Background: in a welding robot the forearm tube starts beside the elbow joint, square to its axis. This part carries the tube from the joint's turning face. Datum: centre of that face, z along the axis into the joint.

- Joint face at z = 0: 116 mm housing, which stands still 0.8 mm above it; a spigot of 85.9 mm, 4 mm long; twelve M4 screws standing out 7 mm on a 102 mm circle at 15°, 45° and so on; a 4 mm pin standing out 6 mm at 0°.
- A 2.5 mm notch, 0.5 mm deep in the housing's rim, marks the joint's zero. There it stands at 90°, and this part needs one to match.
- Forearm tube: 90 mm outside, 86 mm bore, axis along x at z = -61, starting at x = 73. Three 4 mm cross-pins, 120° apart, sit 20 mm along it, the first toward -z.
- Nothing may rise above z = 0.
- A 5.4 mm harness passes through. Its bought tie base snaps into a 5 mm hole in 8 mm of metal.
- Load: 320 N m about the joint's axis, when its brake stops the arm (3.2 N m through the 100:1 gear). The motor gives up to 204 N m.
- Dust and spatter.
- Needed: 300 a year.

The part has to turn a corner and shrink from 116 to 90 mm while staying hollow. A sand casting with a core does that in one piece; a welded elbow would need several cut shells and would distort. A356 casts well in the 4 mm wall.

The joint end is a 13 mm flange. An 86 mm recess, 5 mm deep, takes the spigot and leaves 8 mm for the tie base. The M4 threads are 8.5 mm deep, so the screws don't bottom. A 56 mm opening passes the harness.

At the other end an 85.6 mm spigot reaches 40 mm into the tube and leaves 0.2 mm all round for epoxy. Bored to 78 mm, it is stressed to 320,000 / 19,100 = 17 MPa. The three pin holes are reamed 0.02 mm under size, so the pins press in and hold the tube true while the epoxy cures.

Faces, fits and holes are machined. The outside is painted.

CAD program (build123d, mm):

```python
"""Elbow bend."""

import math
from dataclasses import dataclass
from functools import cache
from typing import NamedTuple
from build123d import *

WRIST_OFFSET = 159
LEAD_IN = 0.5
DOWEL_PRESS = 0.02  # reamed so much under an m6 pin
PITCH = {2: 0.4, 2.5: 0.45, 3: 0.5, 4: 0.7, 5: 0.8, 6: 1, 8: 1.25}
PILOT_DEPTH = 5
BOLTS = 12
GASKET_SQUEEZED = 0.7
X_RING_SQUEEZED = 1.55
SKIRT_PLAY = 0.4
BEARING_LIP = 1.5
BOARD = 1.6
BOARD_SEAT = 12
MARK_D, MARK_LENGTH, MARK_DEPTH = 2.5, 3, 0.5


class Encoder(NamedTuple):
    """Cable tube and the two concentric magnetic rings round its end; pairs are bore and outside."""
    tube: tuple
    steady: tuple
    shaft_bore: float
    hub_thread: float
    hub_pilot: float
    hub_d: float
    output_ring: tuple
    motor_ring: tuple


ARM_ENCODER = Encoder((17, 20), ("6704", 20, 27, 4), 21.5, 25, 30, 38, (28, 38), (44, 54))
WRIST_ENCODER = Encoder((10, 12), ("6701", 12, 18, 4), 12.6, 15, 17, 25, (18, 26), (30, 38))


@dataclass(eq=False)
class Module:
    """One joint size. Its origin lies in the output seam, z runs to the cap and x along the branch."""
    name: str
    d: float
    length: float
    branch_z: float
    branch_x: float
    wall: float
    ring_bore: float
    ring_t: float
    ring_chamfer: float
    cap_pcd: float
    cap_screw: float
    flange_t: float
    pilot_d: float
    pilot_play: float
    gear_size: int
    ratio: int
    gear_d: float
    gear_l: float
    outer_ring_l: float
    bolt: float
    output_pcd: float
    output_screw_l: float
    spline_d: float
    spline_pcd: float
    spline_screw_l: float
    cup_d: float
    cam_l: float
    cam_pcd: float
    cam_screw: float
    cam_screw_l: float
    deck_t: float
    front: tuple
    rear: tuple
    waves: int
    preload: int
    face_rings: tuple
    seal: tuple
    stator: tuple
    stack_l: float
    rotor_bore: float
    rotor_screw: tuple
    shaft_hollow: tuple
    lead_hole: float
    carrier_d: float
    board_d: float
    carrier_pcd: float
    carrier_screw: float
    carrier_screw_l: float
    flats: float
    brake_d: float
    brake_l: float
    brake_pcd: float
    brake_screw: float
    brake_screw_l: float
    first_post: float
    retainer_post: float
    retainer_t: float
    branch_socket: tuple
    tube_socket: tuple
    motor_socket: tuple
    encoder: Encoder
    motor: str
    brake_torque: float
    grams: dict

    def __post_init__(s):
        s.end_z = s.length - s.ring_t - GASKET_SQUEEZED
        s.skirt_bore = s.gear_d + SKIRT_PLAY
        s.gland_d = s.gear_d + 2 * X_RING_SQUEEZED
        s.gland_z = s.flange_t + 1
        s.rim_bore = s.board_d + 2
        s.disc_d = s.ring_bore + 3.2
        s.front_z = s.flange_t + 2
        s.gear_z = s.flange_t + s.gear_l
        s.cam_z = s.gear_z - 1 - s.cam_l
        s.collar_z = s.cam_z - s.cam_screw - 1
        s.deck_z = s.gear_z + s.deck_t
        s.stator_z = s.deck_z + 1.5
        s.stack_z = s.stator_z + (s.stator[2] - s.stack_l) / 2
        s.rotor_top = s.stack_z + s.stack_l + 1
        s.plate_z = s.stator_z + s.stator[2] + 1
        s.rear_z = s.plate_z + BEARING_LIP
        s.brake_z = s.rear_z + s.rear[3]
        s.encoder_z = s.brake_z + s.brake_l
        s.board_z = s.encoder_z + BOARD_SEAT
        s.retainer_z = s.board_z + BOARD + s.retainer_post
        s.lead_r = (s.stator[1] - s.lead_hole) / 2 - 1.5
        s.branch = Pos(s.branch_x, 0, s.branch_z) * Rot(0, 90, 0)


LARGE = Module(
    "Large", d=148, length=182, branch_z=98, branch_x=90, wall=5,
    ring_bore=123, ring_t=4, ring_chamfer=2, cap_pcd=135, cap_screw=3,
    flange_t=6, pilot_d=112, pilot_play=0.12, gear_size=32, ratio=120, gear_d=142, gear_l=42, outer_ring_l=30,
    bolt=5, output_pcd=132, output_screw_l=45, spline_d=110, spline_pcd=100, spline_screw_l=16,
    cup_d=80, cam_l=12, cam_pcd=55, cam_screw=4, cam_screw_l=12, deck_t=13,
    front=("6808", 40, 52, 7), rear=("6807", 35, 47, 7), waves=5, preload=80, seal=(45, 58, 7), face_rings=(116, 86),
    stator=(62, 100, 41), stack_l=27, rotor_bore=42, rotor_screw=(4, 8), shaft_hollow=(25, 70), lead_hole=10,
    carrier_d=120, board_d=120, carrier_pcd=110, carrier_screw=4, carrier_screw_l=60, flats=32,
    brake_d=96, brake_l=18, brake_pcd=86, brake_screw=4, brake_screw_l=25, first_post=0, retainer_post=25, retainer_t=3,
    branch_socket=(35, 0), tube_socket=(-18, 26), motor_socket=(-32, -27),
    encoder=ARM_ENCODER, motor="3 N m 750 W", brake_torque=4, grams=dict(gear=3000, motor=1300, brake=720))
MEDIUM = Module(
    "Medium", d=116, length=149, branch_z=82, branch_x=68, wall=4,
    ring_bore=95, ring_t=4, ring_chamfer=1.5, cap_pcd=106, cap_screw=2.5,
    flange_t=5, pilot_d=86, pilot_play=0.1, gear_size=25, ratio=100, gear_d=110, gear_l=34, outer_ring_l=23,
    bolt=4, output_pcd=102, output_screw_l=35, spline_d=85, spline_pcd=77, spline_screw_l=12,
    cup_d=61, cam_l=9, cam_pcd=43, cam_screw=3, cam_screw_l=10, deck_t=10,
    front=("6806", 30, 42, 7), rear=("6806", 30, 42, 7), waves=4, preload=70, seal=(35, 47, 7), face_rings=(90, 66),
    stator=(48, 76, 33), stack_l=23, rotor_bore=33, rotor_screw=(3, 5), shaft_hollow=(25, 70), lead_hole=8,
    carrier_d=92, board_d=92, carrier_pcd=84, carrier_screw=3, carrier_screw_l=50, flats=27,
    brake_d=76, brake_l=15, brake_pcd=68, brake_screw=3, brake_screw_l=20, first_post=12, retainer_post=16, retainer_t=3,
    branch_socket=(28, 0), tube_socket=(-14, 22), motor_socket=(-21, -22),
    encoder=ARM_ENCODER, motor="1.75 N m 550 W", brake_torque=3.2, grams=dict(gear=1350, motor=640, brake=360))
SMALL = Module(
    "Small", d=90, length=114, branch_z=57, branch_x=57, wall=3.5,
    ring_bore=72, ring_t=3, ring_chamfer=1, cap_pcd=82, cap_screw=2.5,
    flange_t=3, pilot_d=60, pilot_play=0.1, gear_size=17, ratio=100, gear_d=80, gear_l=26.5, outer_ring_l=17,
    bolt=3, output_pcd=74, output_screw_l=25, spline_d=60, spline_pcd=54, spline_screw_l=12,
    cup_d=43, cam_l=7, cam_pcd=29, cam_screw=2.5, cam_screw_l=8, deck_t=9,
    front=("6804", 20, 32, 7), rear=("6803", 17, 26, 5), waves=3, preload=55, seal=(22, 32, 5), face_rings=(64, 46),
    stator=(31, 52, 21), stack_l=13, rotor_bore=20, rotor_screw=(2.5, 3), shaft_hollow=(16, 43), lead_hole=6,
    carrier_d=66, board_d=68, carrier_pcd=60, carrier_screw=3, carrier_screw_l=35, flats=15.5,
    brake_d=52, brake_l=12, brake_pcd=45, brake_screw=2.5, brake_screw_l=16, first_post=25, retainer_post=12, retainer_t=2,
    branch_socket=(21, 2.5), tube_socket=(-9, 15.5), motor_socket=(-10.5, -16),
    encoder=WRIST_ENCODER, motor="0.48 N m 150 W", brake_torque=0.6, grams=dict(gear=570, motor=170, brake=130))
ELBOW_DROP = LARGE.branch_x + LARGE.branch_z - MEDIUM.branch_z + SMALL.branch_z + SMALL.branch_x - WRIST_OFFSET
ELBOW_SEAM, ELBOW_WALL, ELBOW_FLANGE_T = 73, 4, 13
TUBE_D, TUBE_WALL = 90, 2
BOND_LINE = 0.2  # takes up the drawn tube's bore, which varies by 0.3 each way
SPIGOT_D, SPIGOT_L, SPIGOT_BORE = TUBE_D - 2 * TUBE_WALL - 2 * BOND_LINE, 40, 78
TUBE_PIN = 4
PINS_AN_END = 3
ELBOW_ROWS = [((58, 0), (-58, 0), 116), ((58, -4), (-58, -18), 116), ((59, -8), (-53, -46), 114), ((61, -12), (-37, -77), 109),
              ((64, -14), (-9, -98), 102), ((68, -15), (30, -105), 94), ((73, -16), (73, -106), 90)]
DOWN = (Align.CENTER, Align.CENTER, Align.MAX)


def polar(r, angle):
    return r * math.cos(math.radians(angle)), r * math.sin(math.radians(angle))


def circle_of(pcd, count, start=0):
    return [polar(pcd / 2, start + 360 * k / count) for k in range(count)]


def chamfered(points):
    """An outline of (r, z) corners; a third number breaks that corner."""
    out = []
    for before, here, after in zip(points[-1:] + points[:-1], points, points[1:] + points[:1]):
        if len(here) == 2:
            out.append(here)
            continue
        for other in (before, after):
            share = here[2] / math.dist(here[:2], other[:2])
            out.append((here[0] + (other[0] - here[0]) * share, here[1] + (other[1] - here[1]) * share))
    return out


def half_section(points):
    with BuildSketch(Plane.XZ) as sketch:
        Polygon(*chamfered(points), align=None)
    return sketch.sketch


class Holes(NamedTuple):
    """A pattern of like holes that go into a face, against its z."""
    face: Location
    spots: list
    d: float
    depth: float
    kind: str = "drill"  # drill, ream or tap
    through: bool = False
    counterbore: tuple = ()
    fine: float = 0

    @property
    def pitch(self):
        return self.fine or PITCH[self.d]

    @property
    def drill_d(self):
        return round(self.d - self.pitch + 0.001, 1 if self.d > 3 else 2) if self.kind == "tap" else round(self.d - 0.2 * (self.kind == "ream"), 1)

    @property
    def drill_depth(self):
        return self.depth + (0 if self.through or self.kind == "drill" else 2 * self.pitch if self.kind == "tap" else 1)

    def seats(self, lift=0):
        """Where the heads of the screws bear."""
        return [self.face * Pos(x, y, lift - (self.counterbore[1] if self.counterbore else 0)) for x, y in self.spots]

    def threads(self):
        return [{"male": False, "d": self.d, "pitch": self.pitch, "from": at(seat), "to": at(self.face, x, y, -self.depth)}
                for seat, (x, y) in zip(self.seats(), self.spots) if self.kind == "tap"]


def at(frame, x=0, y=0, z=0):
    return [round(c, 3) for c in (frame * Pos(x, y, z)).position]


def drill(*patterns):
    for h in patterns:
        points = [(0, 0), (h.d / 2, 0)]
        if h.counterbore:
            r, depth = h.counterbore[0] / 2, h.counterbore[1]
            points = [(0, 0), (r, 0), (r, -depth), (h.d / 2, -depth)]
        points.append((h.d / 2, -h.depth))
        if h.drill_depth > h.depth:
            points += [(h.drill_d / 2, -h.depth), (h.drill_d / 2, -h.drill_depth)]
        points.append((0, -h.drill_depth - (0 if h.through else 0.3 * h.drill_d)))
        hole = Solid.revolve(half_section(points).face(), 360, Axis.Z)
        with Locations(*[h.face * Pos(x, y) for x, y in h.spots]):
            add(hole, mode=Mode.SUBTRACT)


def radial_holes(r, z, angles, d, depth, kind):
    """Holes through a round wall of that outer radius."""
    return [Holes(Rot(0, 0, angle) * Pos(r, 0, z) * Rot(0, 90, 0), [(0, 0)], d, depth, kind, True) for angle in angles]


def zero_mark(face, d):
    """The notch at a rim by which a joint is set to zero."""
    return face * Pos(0, (d + MARK_D) / 2 - MARK_DEPTH)


def notch(*marks):
    with Locations(*marks):
        Cylinder(MARK_D / 2, MARK_LENGTH, align=DOWN, mode=Mode.SUBTRACT)


def output_spots(s):
    return circle_of(s.output_pcd, BOLTS, 180 / BOLTS)


def mount_holes(s, face):
    """What a neighbouring link offers the output of a module: tapped holes and a dowel hole."""
    grip = s.output_screw_l - s.outer_ring_l - s.flange_t
    return [Holes(face, output_spots(s), s.bolt, grip + 1.5, "tap"), Holes(face, circle_of(s.output_pcd, 1), s.bolt, s.bolt + 2, "ream")]


def pilot_recess(d):
    with BuildPart(mode=Mode.PRIVATE) as recess:
        revolve(half_section([(0, 0), (d / 2 + LEAD_IN, 0), (d / 2, -LEAD_IN), (d / 2, -PILOT_DEPTH), (0, -PILOT_DEPTH)]), Axis.Z)
    return recess.part


TIE_MOUNT_Y, TIE_MOUNT_PEG = 36, 5
ELBOW_END = Pos(ELBOW_SEAM, 0, -ELBOW_DROP) * Rot(0, 90, 0)
ELBOW_MOUNT = mount_holes(MEDIUM, Pos(0, 0, 0))
ELBOW_MOUTH = 56
ELBOW_MARK = zero_mark(Pos(0, 0, 0), MEDIUM.d)
TIE_MOUNT_HOLE = Holes(Pos(0, 0, -PILOT_DEPTH), [(0, TIE_MOUNT_Y)], TIE_MOUNT_PEG, ELBOW_FLANGE_T - PILOT_DEPTH, through=True)


def tube_pin_holes(z, press=DOWEL_PRESS):
    """The pins centre the tube on a spigot, set the joint at its far end parallel to the elbow joint while the epoxy cures, and back up the bond."""
    return radial_holes(TUBE_D / 2, z, range(0, 360, 360 // PINS_AN_END), TUBE_PIN - press, (TUBE_D - SPIGOT_BORE) / 2 + 1, "ream")


ELBOW_PIN_HOLES = [h._replace(face=ELBOW_END * h.face) for h in tube_pin_holes(SPIGOT_L / 2)]


@cache
def elbow_loft(inset=0):
    sections = []
    for (x0, z0), (x1, z1), width in ELBOW_ROWS:
        across = Vector(x0 - x1, 0, z0 - z1)
        plane = Plane(((x0 + x1) / 2, 0, (z0 + z1) / 2), across, across.cross(Vector(0, -1, 0)))
        sections.append(Wire([Edge.make_ellipse(across.length / 2 - inset, width / 2 - inset, plane)]))
    return Solid.make_loft(sections)


def elbow_room():
    with BuildPart() as room:
        add(elbow_loft(ELBOW_WALL))
        split(bisect_by=Plane.XY.offset(-ELBOW_FLANGE_T), keep=Keep.BOTTOM)
        split(bisect_by=Plane.YZ.offset(ELBOW_SEAM - ELBOW_WALL - 1), keep=Keep.BOTTOM)
        Cylinder(ELBOW_MOUTH / 2, ELBOW_FLANGE_T + 2, align=DOWN)
        with Locations(ELBOW_END * Pos(0, 0, SPIGOT_L)):
            Cylinder(SPIGOT_BORE / 2, SPIGOT_L + 2 * ELBOW_WALL, align=DOWN)
    return room.part


with BuildPart() as spigot:
    revolve(half_section([(0, -2), (SPIGOT_D / 2, -2), (SPIGOT_D / 2, SPIGOT_L, LEAD_IN), (0, SPIGOT_L)]), Axis.Z)
with BuildPart() as elbow:
    add(elbow_loft())
    add(ELBOW_END * spigot.part)
    add(elbow_room(), mode=Mode.SUBTRACT)
    add(pilot_recess(MEDIUM.pilot_d), mode=Mode.SUBTRACT)
    drill(*ELBOW_MOUNT, TIE_MOUNT_HOLE, *ELBOW_PIN_HOLES)
    notch(ELBOW_MARK)

result = elbow.part
```
